Control circuits reach a drawout circuit breaker through 47 sliding contacts. On the breaker's side each contact is one of these strips, on which a sprung leaf of the cradle wipes.

Positions run rearward from the point where the leaf touches in the connected position.

- The leaf is 1.8 mm wide and presses from above. In the test position it touches at 36 mm and must still conduct; at 46 mm, disconnected, it must be off the strip.
- Carrier: a plastic deck 3 mm thick, with slots of 2.74 x 0.8 mm centred at −3.6 and 39.1 mm. The slots' facing edges are bevelled 0.8 mm at the top, to clear the strip's bends. The next strips lie 4.9 mm to each side.
- A wire of 0.5 or 0.75 mm² is soldered on below the deck, at the rear.
- Circuits of 230 V AC and 220 V DC, fused at 6 A.
- Neither wiping nor a pull on the wire may lift the strip.
- 94,000 a year.

At 94,000 a year the strip has to come off a press ready for plating, so it is a staple: blanked from 0.8 mm brass, bent twice and silvered. Brass bends and solders easily, and silver keeps the sliding contact's resistance low.

The top is 43.5 mm long. Between its bends it is flat from 2.4 mm ahead of the first touching point to 1.9 mm behind the one in test, so the leaf never stands on a curve. When disconnected, the leaf is 6.5 mm past the end. The deck backs the strip against the leaf's pressure.

The strip is 2.8 mm wide, 0.06 mm more than the slots, and so sits tight in them. The front leg is peened under the deck into a head 1.6 mm across, which can't pull back through. The rear leg goes on down as a 2.8 x 0.8 mm tab, with a 1.2 mm eye that holds the wire for soldering.

Six amperes give 6/(2.8 x 0.8) = 2.7 A/mm².

CAD program (FreeCAD, mm):

```python
"""Plug strip. y runs rearward and z up; in the connected position the leaf touches its top at y = 91, z = 372."""

import FreeCAD as App
import Part
from FreeCAD import Vector

TEST_STROKE = 36
STRIP_T = 0.8
STRIP_W = 2.8
WIPE_Y = 91
WIPE_Z = 372
PLUG_STRIP_Y = (WIPE_Y - 4, WIPE_Y + TEST_STROKE + 3.5)  # its front and rear ends; in the test position the live strip still lies under the comb that parts the cradle's leaves
STRIP_EYE_Z = WIPE_Z - STRIP_T / 2 - 10
STRIP_HEAD = (1.6, 0.5)


def round_bends(shape, z, radius):
    """Rounds the edges across the strip at height z."""
    edges = [e for e in shape.Edges if abs(e.CenterOfMass.x) < 1e-4 and abs(e.CenterOfMass.z - z) < 1e-4]
    return shape.makeFillet(radius, edges)


def plug_strip(thick, long):
    """A staple. Its front leg ends under the deck in a head of that size; its rear leg is a 2.8 x 0.8 tab to DIN 46244, with an eye for the wire."""
    y0, y1 = PLUG_STRIP_Y
    front, rear, deck = y0 + STRIP_T / 2, y1 - STRIP_T / 2, WIPE_Z - STRIP_T - 3
    under, end = WIPE_Z - STRIP_T, STRIP_EYE_Z - 2

    section = [
        (y0, deck),
        (y0, WIPE_Z),
        (y1, WIPE_Z),
        (y1, end),
        (y1 - STRIP_T, end),
        (y1 - STRIP_T, under),
        (y0 + STRIP_T, under),
        (y0 + STRIP_T, deck),
    ]
    points = [Vector(-STRIP_W / 2, y, z) for y, z in section]
    staple = Part.Face(Part.makePolygon(points + points[:1])).extrude(Vector(STRIP_W, 0, 0))
    staple = round_bends(staple, under, STRIP_T)
    staple = round_bends(staple, WIPE_Z, 2 * STRIP_T)

    head = Part.makeBox(STRIP_W, thick, long, Vector(-STRIP_W / 2, front - thick / 2, deck - long))
    eye = Part.makeCylinder(1.2 / 2, 2, Vector(0, rear - 1, STRIP_EYE_Z), Vector(0, 1, 0))
    return staple.fuse(head).removeSplitter().cut(eye)


result = plug_strip(*STRIP_HEAD)
Part.show(result)
```
